A survey boat has an open, water-filled tube through its hull for the depth sounder. The tube is ABS, 181 mm outside, and stands upright on the hull's bottom, passing a 1.5 mm ABS lining there. Its foot is the joint that keeps the sea out of the boat, so it needs a part that reinforces it from the dry side. The bottom flexes against the tube when the boat is set down on stones with 40 kg aboard, and the water stands about 135 mm deep in the tube. The lining's top face is the seat. The tube is lowered in from above after this part is in place. A bulkhead stands 115 mm ahead of the tube's axis. Plan for 150 a year.

A butt joint on the tube's 2 mm wall would leave very little glue to resist flexing. A flat ring round the foot adds two bonds at right angles. It is 197 mm outside, 182 inside and 6 thick, which gives about 4,460 mm² on the lining and π x 181 x 6 = 3,400 mm² round the tube.

The bore leaves 0.5 mm all round, enough for a gap-filling adhesive and for a tube that isn't quite round. A 1 mm chamfer at the top leads the tube in and then holds a fillet of glue. At 98.5 mm radius the ring stays well clear of the bulkhead.

ABS matches the tube and the lining, so one adhesive serves all three and they swell alike with heat. The ring is a plain outline with one chamfer, and a router cuts both from plate.

The part in FreeCAD (millimetres):

```python
"""Keel ring."""

import FreeCAD as App
import Part
from FreeCAD import Vector

TUBE_BORE, TUBE_WALL = 177, 2
RING_D = 197
RING_T = 6
RING_PLAY = 0.5
RING_LEAD = 1
TUBE_D = TUBE_BORE + 2 * TUBE_WALL
TUBE_SEAT = TUBE_D + 2 * RING_PLAY

profile = Part.makePolygon([
    Vector(TUBE_SEAT / 2, 0, 0),
    Vector(RING_D / 2, 0, 0),
    Vector(RING_D / 2, 0, RING_T),
    Vector(TUBE_SEAT / 2 + RING_LEAD, 0, RING_T),
    Vector(TUBE_SEAT / 2, 0, RING_T - RING_LEAD),
    Vector(TUBE_SEAT / 2, 0, 0),
])
collar = Part.Face(profile).revolve(Vector(0, 0, 0), Vector(0, 0, 1), 360)

result = collar
Part.show(result)
```
